This part holds the battery of a mobile robot down on a flat steel chassis plate.

- The battery is 124 mm wide (x), 176 mm long (y) and 76 mm high, and weighs 2.4 kg. Its middle is the datum.
- On its top stand a plug at x 34 to 50, y 38 to 46, and a fuse holder at x −54 to −30, y 36 to 48. Both must stay reachable from above.
- A foam pad, 100 × 36 × 3 mm, goes between part and battery and should be squeezed by about a third.
- The chassis has two M4 threads at x = ±76, y = 0.
- Beside the battery there is room out to x = ±95.
- It must hold the battery sideways, lengthways and upward against its own weight, 24 N, in any position of the robot.
- A technician removes it from above with a hex key.
- Yearly need: 600.

One piece has to stop the battery in every direction yet leave two corners of its top free. A cross does that. One 40 mm band runs over the width and down to two feet, and a second runs lengthways and ends in lips bent down over the battery's ends.

I cut it from 2 mm mild steel by laser, bend it and zinc plate it. The underside of the top lies 78 mm above the chassis, which squeezes the 3 mm pad to 2 mm. Legs and lips clear the battery by 1 mm a side, so a pack at the top of its tolerance still goes in. The lips reach about 17 mm down the battery's ends.

The feet have 4.5 mm holes at ±76 mm and end at ±84 mm, inside the room. The plug and the fuse lie in the open corners between the bands.

The part in CadQuery (millimetres):

```python
"""Battery strap. A hat over the battery, with a lip at each of its ends. The origin lies on the chassis, straight below the battery's middle."""

import cadquery as cq

LEFT, RIGHT = 1, -1  # the robot's own left is +x
SIDES = (LEFT, RIGHT)
CLEAR = {2.5: 2.9, 3: 3.4, 4: 4.5, 5: 5.5, 6: 6.6}  # clearance holes, ISO 273 medium
BEND_R = {2: 2, 3: 4, 4: 4}  # inside radius for each sheet thickness
BATTERY = (124, 176, 76)
STRAP_T, STRAP_W, STRAP_LIP, STRAP_SCREW_X, STRAP_PLAY = 2, 40, 20, 76, 1
BATTERY_PAD = (100, 36, 3)  # foam, squeezed by a third
STRAP_H = BATTERY[2] + 2 * BATTERY_PAD[2] / 3

t, top = STRAP_T, STRAP_H + STRAP_T
# inner faces of the upright walls
x, y, toe = BATTERY[0] / 2 + STRAP_PLAY, BATTERY[1] / 2 + STRAP_PLAY, STRAP_SCREW_X + 8

# hat with its two feet; inside bends first, then outside bends
hat = (
    cq.Workplane("XZ", origin=(0, STRAP_W / 2, 0))
    .polyline(
        [
            (-toe, 0), (-x, 0), (-x, STRAP_H), (x, STRAP_H), (x, 0), (toe, 0),
            (toe, t), (x + t, t), (x + t, top), (-x - t, top), (-x - t, t), (-toe, t),
        ]
    )
    .close()
    .extrude(STRAP_W)
    .edges("|Y").edges("(>>Z[-2] or >>Z[1]) exc (<X or >X)").fillet(BEND_R[t])
    .edges("|Y").edges("(>Z or <Z) exc (<X or >X)").fillet(BEND_R[t] + t)
)

# band along the battery, with a lip down each end
lip_z = top - t / 2 - STRAP_LIP
band = (
    cq.Workplane("YZ", origin=(-STRAP_W / 2, 0, 0))
    .polyline(
        [
            (-y - t, lip_z), (-y, lip_z), (-y, STRAP_H), (y, STRAP_H),
            (y, lip_z), (y + t, lip_z), (y + t, top), (-y - t, top),
        ]
    )
    .close()
    .extrude(STRAP_W)
    .edges("|X").edges(">>Z[-2]").fillet(BEND_R[t])
    .edges("|X").edges(">Z").fillet(BEND_R[t] + t)
)

screw_holes = (
    cq.Workplane("XY")
    .pushPoints([(side * STRAP_SCREW_X, 0) for side in SIDES])
    .circle(CLEAR[4] / 2)
    .extrude(t)
)

result = hat.union(band).cut(screw_holes)
```
